Background: the first segment of a prosthetic finger is closed by two plastic half covers that meet along the middle of its back. A separate trim piece should hide that joint and give the finger a finished back.

Requirements, measured from the knuckle pin towards the middle joint at 46.5 mm:

- The covers' back is gently curved, 17.6 mm wide at the knuckle and 15.2 mm at the joint. It can be recessed by 0.5 mm.
- A step in the covers ends at 9 mm; stay beyond it.
- The tip's root turns at the middle joint; stay 1 mm clear of its axis.
- The halves must still come apart for repair, after this piece is taken off.
- With the fist closed, this face may take a 221 N push.
- Sweat, scuffs. 600 a year, all alike.

It is a thin curved plate in a modest number, so sintered PA12 saves a mould and matches printed covers.

The plate is 0.9 mm thick and follows the finger's curve. In the 0.5 mm recess it leaves 0.05 mm for glue and stands 0.45 mm proud, so scuffs land on it and not on the seam. I bond it to one half only, which leaves less glue to break when the halves have to come apart.

The main field runs from 11.5 to 35 mm and tapers from 11.8 to 10.6 mm in width, as the finger does. It then necks down to a 6 mm tongue that ends at 44.5 mm, so the seam stays covered almost to the joint while the tip's root keeps its room. The main field's corners are rounded.

A 221 N push over some 300 mm² is 0.7 MPa, which the plate simply passes on to the covers.

The part in FreeCAD (millimetres):

```python
"""Finger panel."""

import math
import FreeCAD as App
import Part
from FreeCAD import Vector

FIRST_LENGTH = 46.5
FIRST = ((-8, -8.8, 8.8, -10, 12.6, 3, 4.5, 1), (9, -8.8, 8.8, -10, 12.4, 3, 4.5, 1), (22, -8.4, 8.4, -8.8, 10.8, 2.8, 3, 0.5),
         (35, -7.7, 7.7, -7.8, 8.2, 3, 3, -0.3), (44, -7.6, 7.6, -7.4, 5.8, 4, 3.5, -1), (53, -7.6, 7.6, -7.2, 5, 4, 3.5, -1))
FINGER_PANEL, PANEL_TONGUE = (11.5, 35, 11.8, 10.6), (38, FIRST_LENGTH - 2, 6)  # from, to, widths


def spline(points, first, last):
    """A cubic spline through points at parameters 0, 1, 2..., with the given end derivatives."""
    n = len(points) - 1
    slopes = [first, *(Vector() for _ in range(n - 1)), last]
    for _ in range(50):  # each sweep at least halves the error
        for i in range(1, n):
            slopes[i] = ((points[i + 1] - points[i - 1]) * 3 - slopes[i - 1] - slopes[i + 1]) * 0.25
    poles = [points[0], points[0] + first * (1 / 3)]
    for i in range(1, n):
        poles.append(points[i] * 2 - points[i + 1] + (slopes[i] * 2 + slopes[i + 1]) * (1 / 3))
    poles += [points[n] - last * (1 / 3), points[n]]
    curve = Part.BSplineCurve()
    curve.buildFromPolesMultsKnots(poles, [4] + [1] * (n - 1) + [4], [float(k) for k in range(n + 1)], False, 3)
    return curve.toShape()


def section(x, y0, y1, z0, z1, above, below, mid, count=12):
    """The outline across x: two half superellipses."""
    y, half, edges = (y0 + y1) / 2, (y1 - y0) / 2, []
    for high, power in ((z1 - mid, above), (z0 - mid, below)):
        turns = [k * math.pi / 400 for k in range(401)]
        rise = [abs(math.sin(t)) ** (2 / power) if 0 < k < 400 else 0 for k, t in enumerate(turns)]
        fine = [Vector(x, y + half * math.copysign(abs(math.cos(t)) ** (2 / power), math.cos(t)), mid + high * r) for t, r in zip(turns, rise)]
        run = [0]
        for a, b in zip(fine, fine[1:]):
            run.append(run[-1] + (b - a).Length)
        points = [fine[0]]
        for k in range(1, count):
            s = run[-1] * k / count
            i = max(j for j in range(400) if run[j] <= s)
            points.append(fine[i] + (fine[i + 1] - fine[i]) * ((s - run[i]) / (run[i + 1] - run[i])))
        points.append(fine[-1])
        way = Vector(0, 0, math.copysign(run[-1] / count, high))
        edges.append(spline(points, way, way * -1))
    return Part.Wire(edges)


def even(rows, count):
    """Rows at even steps, on curves that pass through the given ones and never overshoot them."""
    steps = [math.hypot(b[0] - a[0], max(abs(v - u) for u, v in zip(a[1:5], b[1:5]))) for a, b in zip(rows, rows[1:])]
    rates = [[(v - u) / h for u, v in zip(a, b)] for a, b, h in zip(rows, rows[1:], steps)]
    slopes = [rates[0], *([2 * p * q / (p + q) if p * q > 0 else 0 for p, q in zip(a, b)] for a, b in zip(rates, rates[1:])), rates[-1]]
    out = []
    for i in range(count):
        s, k = i * sum(steps) / (count - 1), 0
        while k < len(steps) - 1 and s > steps[k]:
            s, k = s - steps[k], k + 1
        t, h = s / steps[k], steps[k]
        out.append([(1 + 2 * t) * (1 - t) ** 2 * a + t * (1 - t) ** 2 * h * p + t * t * (3 - 2 * t) * b + t * t * (t - 1) * h * q
                    for a, b, p, q in zip(rows[k], rows[k + 1], slopes[k], slopes[k + 1])])
    return out


def skin(rows, wall=0, past=0, steps=20):
    """A smooth solid along x, wall inside the rows; past lengthens both ends."""
    inset = []
    for k, r in enumerate(rows):
        a, b = rows[max(k - 1, 0)], rows[min(k + 1, len(rows) - 1)]
        walls = zip(range(1, 5), (wall, -wall, wall, -wall))
        inset.append([r[0], *(r[i] + w * math.hypot(1, (b[i] - a[i]) / (b[0] - a[0])) for i, w in walls), *r[5:]])
    inset[0][0] -= past
    inset[-1][0] += past
    return Part.makeLoft([section(*r) for r in even(inset, steps)], True, False, False, 8)


def finger_panel_prism(z0, z1):
    """Rounded at the knuckle; it necks in, and runs on to the middle joint as a tongue."""
    (x0, x1, root, end), (neck, tip, tongue) = FINGER_PANEL, PANEL_TONGUE
    half = ((x0, root / 2), (x1, end / 2), (neck, tongue / 2), (tip, tongue / 2))
    corners = [Vector(x, -y, z0) for x, y in half] + [Vector(x, y, z0) for x, y in half[::-1]]
    prism = Part.Face(Part.makePolygon(corners + corners[:1])).extrude(Vector(0, 0, z1 - z0))
    for x, radius in ((x0, 4), (x1, 3), (neck, 2)):
        edges = [e for e in prism.Edges if e.BoundBox.ZLength > (z1 - z0) / 2 and abs(e.CenterOfMass.x - x) < 1e-4]
        prism = prism.makeFillet(radius, edges)
    return prism


panel = skin(FIRST, -0.45)
panel = panel.common(finger_panel_prism(2, 20))
panel = panel.cut(skin(FIRST, 0.45, past=1))

result = panel
Part.show(result)
```
